Over each of four outlet ports in an oil-immersed vacuum pump lies a rubber flap, 32 mm wide and 3 mm thick, and this part clamps its root and stops its lift. Taking the centre of the port, at most 14 mm wide, as datum, the flap reaches from 16 mm beyond it to 40 mm behind it, where two M5 screws, 32 mm from the port and 16 mm apart, pass through sleeves that stand 2.5 mm over the port's face. The lifted flap must leave a passage no smaller than the port, and may strike with 1 bar on the port's area, 15 N, about a thousand times a minute in oil below 80 °C; the pumps take 2,400 a year.

What limits the flap must not throttle the port. The keeper therefore bends up by 15°, starting 23 mm before the port's centre. The flap can then rise about 5.5 mm there. The passage round the port's edge is π x 14 x 5.5 = 242 mm², against 154 mm² for the port itself.

Laser-cut DC01 sheet, 2 mm thick, with one bend is enough. At the two 5.5 mm screw holes, the weakest section, 15 N bends it with 15 x 32 / (21 x 2² / 6) = 34 MPa.

It is 32 mm wide, so it presses the flap's root across its full width. The raised blade ends about 12 mm past the port's centre and backs the rubber over the whole port. The bend has an inside radius of 2 mm. Its underside is thus rounded to 4 mm, and the rubber folds against a curve instead of an edge.

The part in FreeCAD (millimetres):

```python
"""Flap keeper.

The port's centre lies at x = 0, y = 26; z = 0 is the keeper's underside, 2.5 over the port's face.
"""

import math
import FreeCAD as App
import Part
from FreeCAD import Vector

CLEAR = {4: 4.5, 5: 5.5, 6: 6.6, 8: 9, 10: 11}
FLAP_W = 32
FLAP_T = 3
FLAP_BACK, FLAP_ROOT, FLAP_TIP, FLAP_LIFT, KEEPER_T = -14, 6, 42, 15, 2
FLAP_SCREWS = [(-8, -6), (8, -6)]


def polar(r, angle, centre=(0, 0)):
    return (centre[0] + r * math.cos(math.radians(angle)), centre[1] + r * math.sin(math.radians(angle)))


def strip(points, t, r, x):
    """The edge of a bent sheet, from its middle line, thickness and inside radius.

    The first leg is level and the second bends up; the face lies across X at x.
    """
    start, knee, end = points
    lift = math.degrees(math.atan2(end[1] - knee[1], end[0] - knee[0]))
    middle = r + t / 2
    centre = (knee[0] - middle * math.tan(math.radians(lift / 2)), knee[1] + middle)

    outside = [Vector(x, *polar(r + t, a, centre)) for a in (-90, -90 + lift / 2, -90 + lift)]
    inside = [Vector(x, *polar(r, a, centre)) for a in (-90 + lift, -90 + lift / 2, -90)]
    start_low = Vector(x, start[0], start[1] - t / 2)
    start_high = Vector(x, start[0], start[1] + t / 2)
    end_low = Vector(x, *polar(t / 2, lift - 90, end))
    end_high = Vector(x, *polar(t / 2, lift + 90, end))

    edges = [
        Part.LineSegment(start_low, outside[0]).toShape(),
        Part.Arc(*outside).toShape(),
        Part.LineSegment(outside[2], end_low).toShape(),
        Part.LineSegment(end_low, end_high).toShape(),
        Part.LineSegment(end_high, inside[0]).toShape(),
        Part.Arc(*inside).toShape(),
        Part.LineSegment(inside[2], start_high).toShape(),
        Part.LineSegment(start_high, start_low).toShape(),
    ]
    return Part.Face(Part.Wire(edges))


def drill(shape, z, places, d, depth):
    """Holes into the face at z; a negative depth goes in from underneath."""
    for x, y in places:
        shape = shape.cut(Part.makeCylinder(d / 2, abs(depth), Vector(x, y, z - max(depth, 0))))
    return shape


def keeper_line():
    knee = (FLAP_ROOT - FLAP_T, KEEPER_T / 2)
    return [(FLAP_BACK, KEEPER_T / 2), knee, polar(FLAP_TIP - FLAP_ROOT, FLAP_LIFT, knee)]


keeper = strip(keeper_line(), KEEPER_T, KEEPER_T, -FLAP_W / 2).extrude(Vector(FLAP_W, 0, 0))
keeper = drill(keeper, KEEPER_T, FLAP_SCREWS, CLEAR[5], KEEPER_T)

result = keeper
Part.show(result)
```
